- Column that carries a robot arm, between a foot plate and a top plate whose facing sides are 1,268.35 mm apart. Both plates are welded on.
- Datum: the plates' common centre.
- Foot plate: four M12 screws, heads 18 mm in diameter, on a 286 mm square. They must stay accessible.
- Top plate: the arm's four M12 screws stand at x = -34 and 136, y = -108 and 84 mm, and run 11.3 mm out below the plate.
- Sheet covers, 337 mm square inside, enclose the column and keep it dry.
- Loads: a tilting moment of 340 N m and a twist of 304 N m.
- The tool, 800 mm out, should move less than 0.1 mm from either.
- 40 a year.

The screws decide the section. Of the two at x = -34, one reaches out to 114 mm from the centre in y, and both must fall inside the column. The two at x = 136 begin at 130 mm and must stay outside. A 254 mm square tube with a 6.35 mm wall lies between 120.7 and 127 mm, which leaves 3 mm at the tightest place. It also clears the foot's screw heads, which begin at 134 mm. An unbroken weld under the top plate does not fit in those 3 mm: a 5 mm fillet reaches out to 132 mm, 2 mm into the two screws at x = 136. So the weld is left out for 20 mm at each of them, centred on the screw. The tilt puts only about 1 N/mm² on the weld that remains.

Stiffness follows easily. The tilt turns the top by 340,000 × 1,268 / (210,000 × 64.3 million) = 0.000032 rad, or 0.03 mm at the tool. The twist moves it by about 0.04 mm.

Because covers keep the column dry and out of sight, painted S235 is enough; stainless would cost more and add no stiffness. The tube is sawn square to 1,268.35 mm, with no holes, and the plates carry every fixing.

CAD program (OpenSCAD, mm):

```openscad
// Pedestal core.

$fn = 96;

T6 = 6.35;
T13 = 12.7;
SILL_Z = 164;
POST_W = 57.15;
SILL = [POST_W, 76.2, 3];
SILL_TOP = SILL_Z + SILL[1];
DECK_Z = SILL_TOP + T6;
PEDESTAL_TOP = 1553;
PEDESTAL_CORE = [254, 254, 6.35];

module rounded_rectangle(width, height, radius) {
    offset(r = radius)
        square([width - 2 * radius, height - 2 * radius], center = true);
}

module box_section(width, height, wall) {
    difference() {
        rounded_rectangle(width, height, wall + 1);
        rounded_rectangle(width - 2 * wall, height - 2 * wall, 1);
    }
}

// Welded round to both plates; under the top plate the weld stops for 20 mm at each of the arm's screws at x = 136
module tube() {
    linear_extrude(height = PEDESTAL_TOP - DECK_Z - 3 * T13)
        box_section(PEDESTAL_CORE[0], PEDESTAL_CORE[1], PEDESTAL_CORE[2]);
}

tube();
```
